This part swings the bending pin round the centre tool of a rebar bender, at 5.6 rpm either way. Depths are from its working face, in mm.

- Spindle: 70.07 seat from 2 down to a 75 shoulder at 108; two opposite keys 20×12×100, standing 4.5 out. The centre tool sits in the spindle's end, which must stay open.
- Gearbox rim round the spindle: 114 inside, 124 outside, top at 40, floor inside at 110. Keep rain and scale out of it.
- Table at 50. Other neighbours begin 175 from the axis.
- Bending pin: shank 39.8, 41 long, moved by hand between several places; thin bar needs it closer in.

The heaviest bar, 40 mm, takes 4,480 N m, or 5,100 at the spindle with friction. Tool centres are then 110 apart across the bar. Scale falls into every hole. It must come off for service. 600 a year.

The pin's distance from the centre decides its load. Eight sockets on an 86 mm grid put the corner ones 121.6 mm out. Their lever is √(121.6² − 110²) = 52 mm, and the pin takes 4,480 / 0.052 = 86 kN. An 80 mm grid would halve the lever.

I estimate 380 MPa at the socket's mouth, still to be tested. So the disc is 42CrMo4, sand cast, quenched and tempered, then turned, with induction-hardened sockets.

The plate is 38 mm thick and clears the rim by 2 mm. A 6 mm ring beneath it allows sockets 41 mm deep, with 32 mm holes in their floors for scale. The ring also hangs 4 mm below the rim's top, 1.5 mm outside it, and sheds rain. At 336 mm diameter, 26 mm of steel remains outside the corner sockets.

The 108 mm hub is shrunk on over the two keys. The shrink fit holds the disc down, so no nut blocks the centre tool. Two M16 threads take a puller.

The keyways are open at the working face and leave a gap of 0.4 mm over each key, down to the hub's end. Left open, they would let rain into the gearbox rim. So once the disc has cooled on the spindle, both are filled with silicone sealant from the key's upper end to the spindle's end, 3 mm deep. The sealant is a neutral-curing one, as the acetic kind rusts steel, and is renewed whenever the disc has been off.

The model, in FreeCAD:

```python
"""Disc. From the face of its hub up."""

from math import cos, radians, sin

import FreeCAD as App
import Part
from FreeCAD import Vector


def polar(radius, angle, about=(0, 0)):
    """The point at a radius and angle from another."""
    return (about[0] + radius * cos(radians(angle)), about[1] + radius * sin(radians(angle)))


KEY_WIDTH, KEY_DEPTH = 20, 4.9  # DIN 6885 for a shaft of 70: width, depth in hub
KEY_ROOT = 0.5  # radius in a keyway's corners
SOCKET_D, SOCKET_EDGE = 40, 0.5
DISC_D = 336
DISC_T = 38
DISC_EDGE = 1.5
DISC_GRID = 86
DISC_SOCKETS = [(i * DISC_GRID, j * DISC_GRID) for i in (-1, 0, 1) for j in (-1, 0, 1) if i or j]
DISC_HUB_D, DISC_HUB_L, DISC_BORE = 110, 108, 70
DISC_RING, DISC_RING_T = (127, 304), 6  # under the disc: it deepens the sockets, and hangs round the outside of the gearbox rim
DISC_SOCKET_DEPTH, DISC_SCALE_HOLE = 41, 32
PULLER_HOLES, PULLER_THREAD = [polar(95, a) for a in (62, 242)], 16
LEAD_IN = 1
CAST_FILLET = 4

hub_r, disc_r, bore_r = DISC_HUB_D / 2, DISC_D / 2, DISC_BORE / 2
ring_in, ring_out = (d / 2 for d in DISC_RING)
under = DISC_HUB_L - DISC_T
ring_z = under - DISC_RING_T

# The section (radius, z) to revolve about Z, from the hub's fillet round to its other end
points = [
    (hub_r + CAST_FILLET, under),
    (ring_in, under),
    (ring_in, ring_z),
    (ring_out - DISC_EDGE, ring_z),
    (ring_out, ring_z + DISC_EDGE),
    (ring_out, under),
    (disc_r - DISC_EDGE, under),
    (disc_r, under + DISC_EDGE),
    (disc_r, DISC_HUB_L - DISC_EDGE),
    (disc_r - DISC_EDGE, DISC_HUB_L),
    (bore_r + LEAD_IN, DISC_HUB_L),
    (bore_r, DISC_HUB_L - LEAD_IN),
    (bore_r, LEAD_IN),
    (bore_r + LEAD_IN, 0),
    (hub_r - DISC_EDGE, 0),
    (hub_r, DISC_EDGE),
    (hub_r, under - CAST_FILLET),
]
outline = Part.makePolygon([Vector(r, 0, z) for r, z in points])
middle = polar(CAST_FILLET, 135, (hub_r + CAST_FILLET, under - CAST_FILLET))
fillet = Part.Arc(
    Vector(hub_r, 0, under - CAST_FILLET),
    Vector(middle[0], 0, middle[1]),
    Vector(hub_r + CAST_FILLET, 0, under),
).toShape()
section = Part.Face(Part.Wire([*outline.Edges, fillet]))
disc = section.revolve(Vector(0, 0, 0), Vector(0, 0, 1), 360)

# Two keyways, the first on +X; their upper ends are filled with sealant once the disc is on the spindle
key_r = bore_r + KEY_DEPTH
keyways = Part.makeBox(2 * key_r, KEY_WIDTH, DISC_HUB_L, Vector(-key_r, -KEY_WIDTH / 2, 0))
keyways = keyways.makeFillet(KEY_ROOT, [e for e in keyways.Edges if e.BoundBox.ZLength > 1])
disc = disc.cut(keyways)

for x, y in DISC_SOCKETS:
    disc = disc.cut(Part.makeCylinder(DISC_SCALE_HOLE / 2, DISC_HUB_L, Vector(x, y, 0)))
    disc = disc.cut(Part.makeCylinder(SOCKET_D / 2, DISC_SOCKET_DEPTH, Vector(x, y, DISC_HUB_L - DISC_SOCKET_DEPTH)))
    disc = disc.cut(Part.makeCone(SOCKET_D / 2, SOCKET_D / 2 + SOCKET_EDGE, SOCKET_EDGE, Vector(x, y, DISC_HUB_L - SOCKET_EDGE)))

for x, y in PULLER_HOLES:
    disc = disc.cut(Part.makeCylinder(PULLER_THREAD / 2, DISC_HUB_L, Vector(x, y, 0)))

result = disc
Part.show(result)
```
